- Clamps a fibre cable's pulling yarn and its jacket to the back of a plug.
- Datum: plug's nose tip x = 0, x rearward; mm.
- Post: Ø4.2, hard plastic, available from x 28 to its end at x 32.5. Four ring grooves, 0.15 deep, 1 apart; the yarn lies over them.
- Cable: Ø2.0 jacket with loose fibres inside. From x 34 back it may be closed to Ø1.9 and no tighter, as the fibres must slide.
- Rubber boot pushed over it: bore Ø5.1 at x 28 and Ø5.0 at x 32.8, then Ø3.2 at x 34.5 and Ø3.1 at x 38.5. It must grip the front part, and its inner bead hooks in front of x 28.
- Loads: 50 N pull; 20 N sideways at the rear end.
- Fitted on the cable before the plug is built; dry indoor air; 160,000 a year.

Two diameters have to be gripped in one press stroke, so this is a stepped sleeve in a metal that takes a permanent set: aluminium 3003-H14, cold-formed from wire, pierced and tumbled.

Crimped, it runs from x 28 to 38. The front is a hexagon 5 mm across flats, driven into the post's grooves over the yarn. Its rounded corners measure 5.46 mm, so the boot's 5.1 mm bore squeezes them, and its front edge catches the bead. A cone leads to a second hexagon, 2.8 mm across flats, with a 1.9 mm bore that holds the jacket and leaves the fibres free.

The walls are 0.4 mm over the post and 0.45 mm over the jacket at the flats. With 20 N at the rear end, the slim part sees about 76 N·mm at the foot of the cone, or 40 MPa, well under the alloy's yield.

The model, in FreeCAD:

```python
"""Crimp sleeve."""

import math
import FreeCAD as App
import Part
from FreeCAD import Vector

POST_END = 32.5
POST_D = 4.2
POST_GROOVES = 4
CRIMP_X, CRIMP_STEP, CRIMP_END, CRIMP_AF = 28, 34, 38, (5, 2.8)
CRIMP_BORE = 1.9


def hexagon(x, af):
    """The rounded hexagon across the plug at x."""
    fillet = af / 5
    r = (af / 2 - fillet) / math.cos(math.pi / 6)  # to the centres of the corner arcs
    corners = []
    for k in range(6):
        a = k * math.pi / 3
        centre = Vector(x, r * math.cos(a), r * math.sin(a))
        corners.append([
            centre + Vector(0, fillet * math.cos(a + t), fillet * math.sin(a + t))
            for t in (-math.pi / 6, 0, math.pi / 6)
        ])
    edges = []
    for k in range(6):
        edges.append(Part.Arc(*corners[k]).toShape())
        edges.append(Part.LineSegment(corners[k][2], corners[(k + 1) % 6][0]).toShape())
    return Part.Wire(edges)


def post():
    """The crimp post, grooved to grip the cable's yarn, and the bore beyond it."""
    grooves = [
        Part.makeTorus(POST_D / 2 + 0.2, 0.35, Vector(POST_END - 1 - k, 0, 0), Vector(1, 0, 0))
        for k in range(POST_GROOVES)
    ]
    profile = Part.makePolygon([
        Vector(CRIMP_X, 0, 0),
        Vector(CRIMP_END, 0, 0),
        Vector(CRIMP_END, CRIMP_BORE / 2, 0),
        Vector(CRIMP_STEP, CRIMP_BORE / 2, 0),
        Vector(POST_END, POST_D / 2, 0),
        Vector(CRIMP_X, POST_D / 2, 0),
        Vector(CRIMP_X, 0, 0),
    ])
    body = Part.Face(profile).revolve(Vector(0, 0, 0), Vector(1, 0, 0), 360)
    return body.cut(grooves)


crimp = Part.makeLoft(
    [
        hexagon(CRIMP_X, CRIMP_AF[0]),
        hexagon(POST_END + 0.2, CRIMP_AF[0]),
        hexagon(CRIMP_STEP + 0.2, CRIMP_AF[1]),
        hexagon(CRIMP_END, CRIMP_AF[1]),
    ],
    True,  # solid
    True,  # ruled
).cut(post())

result = crimp
Part.show(result)
```
